A flat hollow drive for a robot's wrist needs a body that joins motor, bearings and reducer, and seats them in the arm. Datum: the arm's face, z = 0, output toward +z.

- Arm: a 78 mm bore, 16 mm long and open to the hollow arm behind, and ten M3 threads on an 84 mm circle, every 30 degrees except at 0 and 180.
- Reducer: 90 mm across, its face at z = 5, a 70 mm bore in its brim, holes on the same circle. Its flexing part starts at z = 7.5 and is 50 mm wide inside.
- Shaft: two ball bearings, 37 x 7 mm, with a 4 mm seal between them, from z = 1.5 to 19.5.
- Motor winding: 66 mm across, z = -17 to -1. The brake follows in the same bore; its rim meets the body at z = -26. Three M3 x 30 screws on 72 mm, at 60, 180 and 300 degrees, hold it and the rear cap, and pass through 21 mm of both before the body.
- Peak torque 107 N m; the motor's heat must reach the arm.
- 1,800 a year.

Heat has to leave the winding, so the body is 6061-T6 aluminium with the winding bonded in its 66 mm bore and the outside seated in the arm. All its faces are round, and it is turned in two chuckings.

Both bearings and the seal share one bore, 18 mm long, cut in one chucking, so the bearings are in line. It is 37.03 mm wide: the outer rings slide in and are bonded, since a press fit would loosen in warm aluminium. The hub round them is 44 mm across and stands 3 mm clear of the reducer's flexing part.

The 5 mm flange lies between reducer and arm. The ten long screws pass through it, so the peak torque goes straight into the arm at 107 / 0.042 / 10 = 255 N a screw. Two M3 threads at 0 and 180 degrees hold the reducer before that. A 2 mm spigot centres it and stops 0.5 mm below the flexing part. Three threads in the 6 mm rear wall take the brake's screws.

The part in CadQuery (millimetres):

```python
"""Frame 20."""

import math
import cadquery as cq

LEAD_IN = 0.5
FIT = 0.04
WIDE_FIT = 0.1
BOND = 0.03
PITCH = {3: 0.5, 4: 0.7, 5: 0.8, 6: 1, 8: 1.25, 10: 1.5, 16: 2}
CLEAR = {3: 3.4, 4: 4.5, 5: 5.5, 6: 6.6, 16: 18}
LENGTHS = (6, 8, 10, 12, 16, 20, 25, 30, 35, 40, 45, 50)


class Actuator:
    """z = 0 is the face that the frame's flange sits on, the output looks along +z, and the leads leave toward +x."""

    def __init__(a, d, ring_pcd, screw, out_d, length, wave_h, flange, frame_d, bearing_d, stator_d, stator_l, brake_l):
        a.d = d  # reducer and flange
        a.ring_pcd = ring_pcd
        a.screw = screw
        a.out_d = out_d  # circular spline
        a.length = length  # of the reducer
        a.wave_h = wave_h
        a.flange = flange
        a.frame_d = frame_d
        a.bearing_d = bearing_d
        a.stator_d = stator_d
        a.stator_l = stator_l
        a.brake_l = brake_l

    top = property(lambda a: a.flange + a.length)  # the output face
    wave_z = property(lambda a: a.top - 1.5 - a.wave_h)
    hub_z = property(lambda a: a.wave_z - WAVE_WEB - 1)
    seat_z = property(lambda a: a.hub_z - 2 * BEARING_W - SEAL_W)
    rotor_z = property(lambda a: -a.stator_l - 1)
    frame_z = property(lambda a: a.rotor_z - 9)
    brake_z = property(lambda a: a.rotor_z - 1 - a.brake_l)
    cap_z = property(lambda a: a.brake_z - CAP_L)
    cap_pcd = property(lambda a: (a.frame_d + a.stator_d) / 2)


SIZES = {20: Actuator(90, 84, 3, 70, 28.5, 7.5, 5, 78, 37, 66, 16, 14),
         25: Actuator(110, 102, 4, 85, 34, 8.5, 6, 94, 42, 82, 19, 15),
         32: Actuator(142, 132, 5, 110, 42, 11, 7, 122, 52, 110, 24, 17),
         40: Actuator(170, 158, 6, 135, 49, 13, 8, 146, 65, 134, 30, 20)}
BEARING_W = 7
SEAL_W = 4
WAVE_WEB = 4
CAP_L = 15
BRIM_PILOT = 2
UNIT_ANGLES, MOUNT_ANGLES = (0, 180), [a for a in range(0, 360, 30) if a % 180]
CAP_ANGLES = (60, 180, 300)


def chamfered(points):
    """A closed outline of (radius, height) points; a third number chamfers that corner."""
    out = []
    for before, (r, z, *cut), after in zip(points[-1:] + points, points, points[1:] + points[:1]):
        for other in (before, after) if cut else ():
            t = cut[0] / math.hypot(other[0] - r, other[1] - z)
            out.append((r + (other[0] - r) * t, z + (other[1] - z) * t))
        out += [] if cut else [(r, z)]
    return out


def polar(pcd, angles):
    return [(pcd / 2 * math.cos(math.radians(a)), pcd / 2 * math.sin(math.radians(a))) for a in angles]


def screw_length(d, grip):
    """The shortest stock screw that goes 1.5 diameters into its thread."""
    return next(length for length in LENGTHS if length >= grip + 1.5 * d)


def pilot_r(d):
    return (d - (FIT if d < 100 else WIDE_FIT)) / 2


def frame_outline(a):
    seat, hub, body_r, stator, spigot, flange = (a.bearing_d + BOND) / 2, a.bearing_d / 2 + 3.5, pilot_r(a.frame_d), a.stator_d / 2, (a.out_d - FIT) / 2, (a.d - FIT) / 2
    return [(seat - 2, 0), (stator - 2, 0), (stator - 2, -1), (stator, -1), (stator, a.frame_z, LEAD_IN), (body_r, a.frame_z, LEAD_IN), (body_r, 0), (flange, 0, LEAD_IN), (flange, a.flange, LEAD_IN),
            (spigot, a.flange), (spigot, a.flange + BRIM_PILOT, LEAD_IN), (hub, a.flange + BRIM_PILOT), (hub, a.hub_z, LEAD_IN), (seat, a.hub_z, LEAD_IN), (seat, a.seat_z), (seat - 2, a.seat_z)]


def cap_grip(a):
    return a.frame_z - a.cap_z


def frame(a):
    top = cq.Workplane("XY", origin=(0, 0, a.flange))
    bottom = cq.Workplane(cq.Plane(origin=(0, 0, a.frame_z), xDir=(1, 0, 0), normal=(0, 0, -1)))
    cap_screw = 3
    thread = screw_length(cap_screw, cap_grip(a)) - cap_grip(a) + 1.5 * PITCH[cap_screw]

    body = cq.Workplane("XZ").polyline(chamfered(frame_outline(a))).close().revolve(360, (0, 0), (0, 1))
    # MOUNTING HOLES
    body = body.copyWorkplane(top).pushPoints(polar(a.ring_pcd, MOUNT_ANGLES)).hole(CLEAR[a.screw], a.flange + 0.5)
    # REDUCER SCREWS
    body = body.copyWorkplane(top).pushPoints(polar(a.ring_pcd, UNIT_ANGLES)).hole(a.screw, a.flange + 0.5)
    # CAP SCREWS: the thread, then the rest of the tapping drill's depth
    return (
        body.copyWorkplane(bottom)
        .pushPoints(polar(a.cap_pcd, CAP_ANGLES))
        .cboreHole(cap_screw - PITCH[cap_screw], cap_screw, thread, thread + 2 * PITCH[cap_screw])
    )


size = 20

result = frame(SIZES[size])
```
